This tube takes the bend drive of a robot wrist through the forearm. It turns at up to 2,600 rpm and carries 27 N m at peak. Positions along it are in mm from the elbow axis, forward positive.
- −380 to −352: belt pulley, bore 45, 6 × 6 × 14 key at −366; the belt pulls 600 N sideways.
- −348 to −341: ball bearing, bore 45, bonded on.
- 525 to 529: lip seal for a 45 shaft. The part that holds it turns too, at up to 2,700 rpm either way.
- 621 to 628: a 35 mm outside seal pressed inside the tube.
- From 630 forward: a 35 mm shaft enters the tube, with a 6 mm key standing out of it from 645 to 659. The joint must slide together blind.

A 30 mm shaft turns inside, and the tightest bore outside is 47. Stay between −396 and 680. We build 1,000 a year.

Two neighbours fix the diameters: a 45 mm bearing outside and a 35 mm shaft inside. Precision steel tube in S355 nearly has that section already, so it is sawn to 1,067 mm and ground, with little metal to remove.

Strength is no issue: 27 N m gives about 2 MPa of shear in the plain tube. Whirling matters more. Over 1.0 m between supports, this section's first critical speed is about 6,900 rpm, well above 2,600.

- The outside is ground to 44.95, which leaves room for retaining compound under the bearing.
- The lip seal runs on a hard-chromed band from 515 to 540. Tube and seal can turn opposite ways, 5,300 rpm apart, so the lip runs at up to 12.5 m/s, which calls for about 60 HRC. Hard chrome has more than that; bare S355 has under 200 HB and would wear into a groove and leak. The band is ground to 44.85, plated, and plunge-ground back to 44.95, which leaves 0.05 mm of chrome.
- Only the front 52 mm of the bore is ground, to 35.05, for the shaft and its seal. The rest stays at 34.4 and clears the inner shaft by 2.2 mm.
- The front key slot is open at the end and cut through the wall, so the keyed shaft slides in.
- The front end is chamfered for the blind joint: outside 5 mm long at 20° to the axis, down to 41.3 mm, and inside 2 mm long at 30°, out to 37.4 mm. The lip seal comes on over this end and the 35 mm seal goes into it with the shaft, so square edges could cut both. In the 47 mm bore the tube can lie 1.0 mm off centre and a square end would catch the shaft; the inside chamfer gives 1.15 mm a side. Both seals also cross the front slot, so its edges are brushed round to about 0.3 mm.
- The pulley's slot is closed and 3.5 mm deep. Its key bears on the wall with about 45 MPa.

The model, in build123d, which leaves out the brushed rounding of the slot's edges:

```python
"""A5 drive tube."""

import math
from typing import NamedTuple
from build123d import *

BOND = 0.05


class Motor(NamedTuple):
    """A servo motor. Its mounting face is z = 0, the shaft points down."""
    name: str
    rating: str
    kg: int
    side: float
    length: float
    spigot: float
    circle: float
    thread: int
    shaft: float
    shaft_length: float
    key: float
    stator: float
    rotor: float


SMALL = Motor("Wrist motor", "2.5 kW 12 N m, peak 36 N m, 4500 rpm, with resolver and 24 V brake 18 N m", 14, 155, 210, 130, 165, 10, 24, 50, 8, 120, 70)  # IEC 60072 flange 165
PULLEY_W = 28
A5_BELT_X = -380
A4_BELT_X = -348
TUBES = {"A4": (65, 55, A4_BELT_X, 565), "A5": (45, 35, -395, 672), "A6": (30, 24, -395, 618)}  # outside, bore, from, to
X, Y, Z = Vector(1, 0, 0), Vector(0, 1, 0), Vector(0, 0, 1)


def facing(origin, normal, across=None):
    """A work plane that looks along normal."""
    return Plane(origin, x_dir=across or (Y if abs(normal.X) > 0.99 else X), z_dir=normal)


def rod(plane, d, z0, z1, d1=None):
    """A cylinder, or a cone that ends at d1, along the plane's normal."""
    return Solid.make_cone(d / 2, d1 / 2, z1 - z0, plane.offset(z0)) if d1 else Solid.make_cylinder(d / 2, z1 - z0, plane.offset(z0))


def taut(circles, inset=0):
    """The outline of a band round circles (u, v, r), anticlockwise; it runs inside those with a negative radius."""
    circles = [(Vector(u, v), r - inset) for u, v, r in circles]
    runs = []
    for (a, ra), (b, rb) in zip(circles, circles[1:] + circles[:1]):
        out = (b - a).normalized().rotate(Axis.Z, -math.degrees(math.acos((ra - rb) / (b - a).length)))
        runs.append((a + out * ra, b + out * rb))
    edges = []
    for (p, q), (following, _) in zip(runs, runs[1:] + runs[:1]):
        edges += [Edge.make_line(p, q), Edge.make_tangent_arc(q, q - p, following)]
    return Wire(edges)


def prism(plane, circles, z0, z1):
    return Solid.extrude(Face(plane.offset(z0) * taut(circles)), plane.z_dir * (z1 - z0))


class Keyseat(NamedTuple):
    """A round-ended slot along z, cut from the +x side down to floor."""
    middle: float
    length: float
    width: float
    floor: float


KEY_W, KEY_L = 6, 14  # DIN 6885 A 6 x 6


def keyseat(shaft, middle):
    return Keyseat(middle, KEY_L, KEY_W, shaft / 2 - 3.5)


def slot(*seats):
    for s in seats:
        reach = (s.length - s.width) / 2
        add(prism(facing((s.floor, 0, s.middle), X, Z), [(reach, 0, s.width / 2), (-reach, 0, s.width / 2)], 0, 12), mode=Mode.SUBTRACT)


TUBE_STOCK = 0.3  # a side, to grind
DRIVE_KEY = 20  # from a tube's front end to the key of the wrist's shaft
TUBE_SEAT_D, TUBE_SEAT_L = 58, 7  # in the A4 tube's rear end, for the 61809 bearing of the A5 tube
TUBE_NOSE, TUBE_MOUTH = (5, -20), (2, 30)  # chamfers of the front end, outside and inside: length, degrees to the axis


def tube_slots(axis):
    d, bore, start, end = TUBES[axis]
    front = Keyseat(end, 2 * DRIVE_KEY + KEY_L + 1, KEY_W, bore / 2 - 2)
    rear = Keyseat(start, 84.6, SMALL.key, bore / 2 - 2) if axis == "A6" else keyseat(d, {"A4": A4_BELT_X + TUBE_SEAT_L + 4 + KEY_L / 2, "A5": A5_BELT_X + PULLEY_W / 2}[axis])
    return [rear, front]


def tube_sockets(axis):
    """The ends of the bore that are ground to size: diameter, from, to."""
    _, bore, start, end = TUBES[axis]
    return [(bore + BOND, end - 52, end), *{"A4": [(TUBE_SEAT_D + BOND, start, start + TUBE_SEAT_L)], "A5": [], "A6": [(bore + BOND, start, start + 48)]}[axis]]


def lead_cone(d, end, length, angle):
    """A cone that has diameter d at length from a tube's front end, and runs 1 mm past the chamfer both ways; a negative angle narrows it forward."""
    rise = 2 * math.tan(math.radians(angle))
    return rod(Plane.XY, d - rise, end - length - 1, end + 1, d + rise * (length + 1))


axis = "A5"

d, bore, start, end = TUBES[axis]
with BuildPart() as tube:
    with BuildSketch(Plane.XY.offset(start)):
        Circle((d - BOND) / 2)  # also the size over the hard chrome, from 515 to 540, on which the lip seal runs
        Circle(bore / 2 - TUBE_STOCK, mode=Mode.SUBTRACT)
    extrude(amount=end - start)
    add([rod(Plane.XY, *socket) for socket in tube_sockets(axis)], mode=Mode.SUBTRACT)
    # The front end leads the lip seal on, and the shaft and its seal in
    add(rod(Plane.XY, d + 10, end - TUBE_NOSE[0] - 1, end + 1) - lead_cone(d - BOND, end, *TUBE_NOSE), mode=Mode.SUBTRACT)
    add(lead_cone(bore + BOND, end, *TUBE_MOUTH), mode=Mode.SUBTRACT)
    slot(*tube_slots(axis))  # the front slot's edges are then brushed round to about 0.3

result = tube.part
```
